For our garden swing I need the seat itself, 2,000 a year. It hangs on two 10 mm ropes from points 410 mm apart, 1.27 m above the ropes' lowest points. At each end the rope forms a closed loop whose two runs part 160 mm above its lowest point; the seat rests in these loops.

Riders are 3 to 12 years old and up to 50 kg. In full swing the seat carries 1,470 N, and once 2,000 N as a proof load. It must not tip forward or back under a child who wriggles.

Sooner or later it hits somebody's head, so keep it light, with no outer edge under 5 mm radius. Water must not collect in it. Tooling money is short.

Light, stiff and rounded all over points to a hollow shell. I have it extrusion blow moulded in HDPE with a nominal 3 mm wall, which needs one low-pressure mould. It is 399 × 165 mm and 40 mm thick in the middle, with side edges of 11 mm radius.

The ends rise to 103 mm. In each, two 13 mm holes stand 100 mm apart fore and aft. The rope goes down one and up the other, so its runs form an inverted V that resists tipping. Underneath it crosses in a ribbed pocket.

A hollow seat's two skins would slide and buckle separately. Two grooves underneath therefore fuse with the top wall. They run on into the pockets, so their flanks carry the load right to the ropes.

Three 3 mm holes drain the shell; only their rims and the blow hole's are under 5 mm radius. Deep corners blow thin, so the first seats must be cut open and measured.

CAD program (build123d, mm):

```python
"""Seat. A hollow shell, blown through a pip on one nose."""

from math import radians, sin, tan
from build123d import *

SEAT_W = 165
SEAT_EDGE_R = 11
SEAT_WALL = 3
SEAT_T, SEAT_H = 40, 103  # thickness in the middle, height of the raised ends
SEAT_CORNERS = [(172, 27, 75), (216.5, SEAT_H, 23), (148, SEAT_H, 24), (133, 59, 32)]  # x, z, radius: chin, nose, shoulder, hollow
SEAT_PARTING_R, SEAT_CROWN_R = 310, 600  # the crowned sides give the draft
ROPE_X, ROPE_Y = 176, 50
ROPE_HOLE, THROAT_Z, HOLE_DRAFT, MOUTH_R = 13, 88, 3, 5  # moulded sleeves from wall to wall
POCKET_X, POCKET_W, POCKET_Z = 166, 120, 69  # inner wall, width, roof
POCKET_R, RIM_R, POCKET_DRAFT = 8, 6, 5
GUSSET_PITCH, GUSSET_R, GUSSET_H, GUSSET_TILT, GUSSET_L, GUSSET_BLEND = 30, 10, 3, 15, 56, 3  # three ribs behind the rope run out down the pocket's wall
TACK_Y, TACK_T, TACK_R, TACK_FLANK, TACK_SWEEP, BEAD_R = 28, 4, 5, 22, 26, 1.2  # two grooves underneath fuse with the top wall
RUN_OUT_R, RUN_OUT = 65, 90  # radius and degrees; the grooves fade out into the pockets, so that their flanks carry the load to the pockets' walls
BLOW_HOLE, DRAIN, DRAIN_Y = 4, 3, 60  # drains between and beside the grooves
DISH_R = (SEAT_CORNERS[-1][0] ** 2 / (SEAT_CORNERS[-1][1] - SEAT_T) + SEAT_CORNERS[-1][1] - SEAT_T) / 2
SIDES = (1, -1)
UP, DOWN = ((Align.CENTER, Align.CENTER, end) for end in (Align.MIN, Align.MAX))


def seat_outline():
    with BuildSketch(Plane.XZ) as side:
        with BuildLine():
            corners = [(x, z) for x, z, _ in SEAT_CORNERS]
            mirrored = [(-x, z) for x, z in corners]
            ThreePointArc(mirrored[0], (0, 0), corners[0])
            ThreePointArc(mirrored[-1], (0, SEAT_T), corners[-1])
            Polyline(corners)
            Polyline(mirrored)
        make_face()
        for x, z, radius in SEAT_CORNERS:
            fillet([v for v in side.vertices() if abs(abs(v.X) - x) + abs(v.Y - z) < 0.01], radius)
    return side.sketch


NOSE_X, NOSE_Z = seat_outline().bounding_box().max.X, SEAT_H - SEAT_CORNERS[1][2]


def seat_body(inset=0):
    """The seat's outside, or with inset its hollow."""
    outline = seat_outline()
    with BuildPart() as body:
        extrude(offset(outline, -inset, mode=Mode.PRIVATE) if inset else outline, SEAT_W, both=True)
        with BuildSketch(Plane.YZ, mode=Mode.PRIVATE) as crown:
            with Locations((SEAT_W / 2 - SEAT_CROWN_R, SEAT_T / 2)):
                Circle(SEAT_CROWN_R - inset)
            with Locations((SEAT_CROWN_R - SEAT_W / 2, SEAT_T / 2)):
                Circle(SEAT_CROWN_R - inset, mode=Mode.INTERSECT)
            Rectangle(2 * SEAT_W, 2 * SEAT_H, mode=Mode.INTERSECT)
        revolve(crown.sketch, Axis((0, 0, SEAT_T / 2 + SEAT_PARTING_R), (0, 1, 0)), mode=Mode.INTERSECT)
        fillet(body.faces().filter_by(lambda f: abs(f.center().Y) > SEAT_W / 3).edges().filter_by(lambda e: abs(e.center().Y) > SEAT_W / 3), SEAT_EDGE_R - inset)
    return body.part


def rope_pocket(grow=0):
    """The recess under each raised end in which the rope crosses."""
    with BuildPart() as pocket:
        with BuildSketch(Plane.XY.offset(POCKET_Z + grow)), Locations((POCKET_X + POCKET_W / 2, 0)):
            Rectangle(POCKET_W + 2 * grow, POCKET_W + 2 * grow)
        extrude(amount=-SEAT_H, taper=-POCKET_DRAFT)
        fillet(pocket.edges().filter_by(lambda e: e.center().Z > 0), POCKET_R + grow)
        mirror(about=Plane.YZ)
    return pocket.part


def tack_grooves(grow=0):
    """Vee grooves that follow the dish and prop the top wall, and run on from pocket to pocket."""
    flank, dish = radians(TACK_FLANK), Axis((0, 0, SEAT_T + DISH_R), (0, 1, 0))
    apex = SEAT_T - TACK_T - TACK_R + (TACK_R + grow) / sin(flank)
    with BuildSketch(Plane.YZ) as vee:
        Polygon((0, apex), *[(side * (apex + RIM_R) * tan(flank), -RIM_R) for side in SIDES], align=None)
        fillet(vee.vertices().sort_by(Axis.Y)[-1], TACK_R + grow)
    end = revolve(vee.sketch, Axis((0, 0, SEAT_T - TACK_T - RUN_OUT_R), (0, 1, 0)), RUN_OUT).rotate(dish, -TACK_SWEEP / 2)
    with BuildPart() as groove:
        revolve(vee.sketch.rotate(dish, -TACK_SWEEP / 2), dish, TACK_SWEEP)
        add([end, end.rotate(Axis.Z, 180)])
    return Part() + [Pos(0, side * TACK_Y) * groove.part for side in SIDES]


def rope_holes(grow=0):
    r, h = ROPE_HOLE / 2 + grow, SEAT_H - THROAT_Z + RIM_R
    with BuildPart() as holes, Locations((0, 0, THROAT_Z)), GridLocations(2 * ROPE_X, 2 * ROPE_Y, 2, 2):
        for flip in (0, 180):
            with Locations(Rot(flip, 0, 0)):
                Cone(r, r + h * tan(radians(HOLE_DRAFT)), h, align=UP)
    return holes.part


def sink(solid, cutter, radius, fused_above=SEAT_H):
    """A recess with a rounded rim; where it meets the top wall, the two fuse with a bead."""
    with BuildPart() as cut:
        add(solid)
        add(cutter, mode=Mode.SUBTRACT)
        rims = edges_to_wires(new_edges(solid, cutter, combined=cut.part))
        if fused := rims.filter_by(lambda rim: rim.bounding_box().min.Z > fused_above):
            fillet(fused.edges(), BEAD_R)
        fillet((rims - fused).edges(), radius)
    return cut.part


def seat_solid(inset=0):
    """The mould's cavity, or with inset the air inside the seat."""
    solid = sink(seat_body(inset), rope_pocket(inset), RIM_R - inset)
    solid = sink(solid, rope_holes(inset), MOUTH_R - inset)
    with BuildPart() as ribs, PolarLocations(POCKET_X + GUSSET_H - GUSSET_R, 2), Locations((0, 0, POCKET_Z - POCKET_R)), GridLocations(0, GUSSET_PITCH, 1, 3):
        Cylinder(GUSSET_R - inset, GUSSET_L, rotation=(0, GUSSET_TILT, 180))
    with BuildPart() as ribbed:
        add(solid)
        add(ribs.part)
        fillet(new_edges(solid, ribs.part, combined=ribbed.part), GUSSET_BLEND + inset)
    return sink(ribbed.part, tack_grooves(inset), RIM_R - inset, SEAT_T / 2)


outside, hollow = seat_solid(), seat_solid(SEAT_WALL)
with BuildPart() as seat:
    add(outside)
    with Locations(Plane.YZ.offset(NOSE_X) * Pos(0, NOSE_Z)):
        Cylinder(BLOW_HOLE / 2 + SEAT_WALL, SEAT_WALL, align=DOWN)
        Hole(BLOW_HOLE / 2, 2 * SEAT_WALL)
        with Locations((0, 0, -SEAT_WALL / 2)):
            Cone(BLOW_HOLE / 2 + SEAT_WALL, BLOW_HOLE / 2, SEAT_WALL, align=DOWN, mode=Mode.SUBTRACT)
    add(hollow, mode=Mode.SUBTRACT)
    with GridLocations(0, DRAIN_Y, 1, 3):
        Hole(DRAIN / 2, 2 * SEAT_WALL)

result = seat.part
```
